A support roller presses on the inside of a robot's track belt, midway between two pulleys. This part carries the roller on the side plate.

- Roller: acetal, 16 mm wide, 8 mm bore, turning on this part. Its middle lies 14 mm out from the plate's outer face.
- Plate: 3 mm thick with one 4.5 mm hole. An M4 x 8 screw comes through it from inside.
- The outer end takes an M4 x 6 screw with a washer 12 mm across and 1 mm thick, which keeps the roller on.
- The roller needs a little end play.
- Worst load: 110 N at the roller's middle, when the robot rests on one ridge.
- Dry indoor floors, slow turning. Two a year.

This is a cantilevered pin with a foot, turned from 6061 bar. The foot is 14 mm across and 5.8 mm long. It spreads the overturning moment on the plate and is also the roller's inner stop. The journal is 7.9 mm in an 8 mm bore, and 16.4 mm long, which leaves the roller 0.4 mm of end play under the washer.

At the shoulder the load bends the journal with 110 x 8.2 = 900 N mm. Counting the threaded hole through it, that is about 20 MPa. At the plate the moment is 1540 N mm, or some 230 N of extra pull in the screw over the 6.6 mm radius of the foot's chamfered face.

Both ends are tapped M4, 6 mm deep. The drilled holes go about 9 mm in from each end, so they do not meet in a pin 22.2 mm long.

The model, in FreeCAD:

```python
"""Rear roller axle."""

import FreeCAD as App
import Part
from FreeCAD import Vector

PLATE = 3
EDGE = 0.4  # chamfer of turned pieces
PITCH = {2: 0.4, 3: 0.5, 4: 0.7}
BELT_W = 16
PULLEY_W = 17  # ISO 17396 T5, 40 teeth
PULLEY_IN = 115.5  # inner face of the rear pulleys
REAR_BELT_Y = PULLEY_IN + PULLEY_W / 2
ROLLER_PLAY = 0.2
REAR_IN = 107  # inner faces of the side plates

COLLAR_R = 14 / 2
COLLAR_L = REAR_BELT_Y - BELT_W / 2 - ROLLER_PLAY - REAR_IN - PLATE
JOURNAL_R = 7.9 / 2
LENGTH = COLLAR_L + BELT_W + 2 * ROLLER_PLAY


def turned(*points):
    """A solid of revolution about Z from its half section, as points (r, z)."""
    corners = [Vector(r, 0, z) for r, z in points]
    face = Part.Face(Part.makePolygon(corners + corners[:1]))
    return face.revolve(Vector(0, 0, 0), Vector(0, 0, 1), 360)


def drill_depth(thread, depth):
    return depth + 3 * PITCH[thread]


def tapped_hole(thread, depth):
    """The room of a blind tapped hole, from z = 0 down."""
    d = thread - PITCH[thread]
    drilled = drill_depth(thread, depth)
    return turned(
        (0, 0),
        (0, -drilled - 0.3 * d),
        (d / 2, -drilled),
        (d / 2, -depth),
        (thread / 2, -depth),
        (thread / 2, 0),
    )


axle = turned(
    (0, 0),
    (COLLAR_R - EDGE, 0),
    (COLLAR_R, EDGE),
    (COLLAR_R, COLLAR_L - EDGE),
    (COLLAR_R - EDGE, COLLAR_L),
    (JOURNAL_R, COLLAR_L),
    (JOURNAL_R, LENGTH - EDGE),
    (JOURNAL_R - EDGE, LENGTH),
    (0, LENGTH),
)

hole = tapped_hole(4, 6)
axle = axle.cut(hole.rotated(Vector(0, 0, 0), Vector(1, 0, 0), 180))
axle = axle.cut(hole.translated(Vector(0, 0, LENGTH)))

result = axle
Part.show(result)
```
